We need 400 small bearings a year for the finger hinges of a robot hand. Each hinge turns 90° on a hardened 3 mm pin, slowly, at about 55°/s, and has one bearing on each side.

The seat is a 4.5 mm H7 hole in an aluminium wall, with a recess 5.6 mm wide and 0.3 mm deep at its mouth. The thinnest wall is 1.6 mm, and a moving link passes right behind it, so nothing may stand out there. In front, the next segment's face is 0.25 mm away; the bearing should also take the side thrust, with 0.05 mm of play left. Expect 100 N across the pin with both finger drives at their limits, and 330 N when someone knocks the fingertip. Dry room, a little oil, no seals.

A ball bearing won't go into a 1.6 mm wall, so this is a plain flanged bush, turned from phosphor bronze, which runs well on a hardened pin at such low speed.

It is 1.8 mm long in all. The flange stands 0.2 mm out of the wall, which leaves the wanted 0.05 mm to the next segment, and the other end finishes flush with the inner face. Over that length the 330 N knock gives 330 / (3 × 1.8) = 61 MPa, which bronze bears.

The flange is 5.5 mm across and 0.5 mm thick. The body is 0.02 mm over the seat's 4.5 mm for a press fit, with a small lead at its end. Pressing closes the bore a little, so it is reamed again in place, to 3.03 mm.

The part in CadQuery (millimetres):

```python
"""Hinge bush."""

import cadquery as cq

HINGE_SHAFT_D = 3
HINGE_BUSH_D = 4.5
HINGE_BUSH_L = 1.8
HINGE_FLANGE_D = 5.5
HINGE_FLANGE_T = 0.5
PRESS = 0.02
RUNNING = 0.03


def hinge_bush_profile():
    """The flange's face is on z = 0. The bore is reamed again once the bush is pressed in."""
    bore, r = (HINGE_SHAFT_D + RUNNING) / 2, (HINGE_BUSH_D + PRESS) / 2
    return [(bore, 0), (HINGE_FLANGE_D / 2, 0), (HINGE_FLANGE_D / 2, HINGE_FLANGE_T), (r, HINGE_FLANGE_T), (r, HINGE_BUSH_L - 0.2), (r - 0.15, HINGE_BUSH_L), (bore, HINGE_BUSH_L)]


profile = hinge_bush_profile()

result = cq.Workplane("XZ").polyline(profile).close().revolve(360, (0, 0, 0), (0, 1, 0))
```
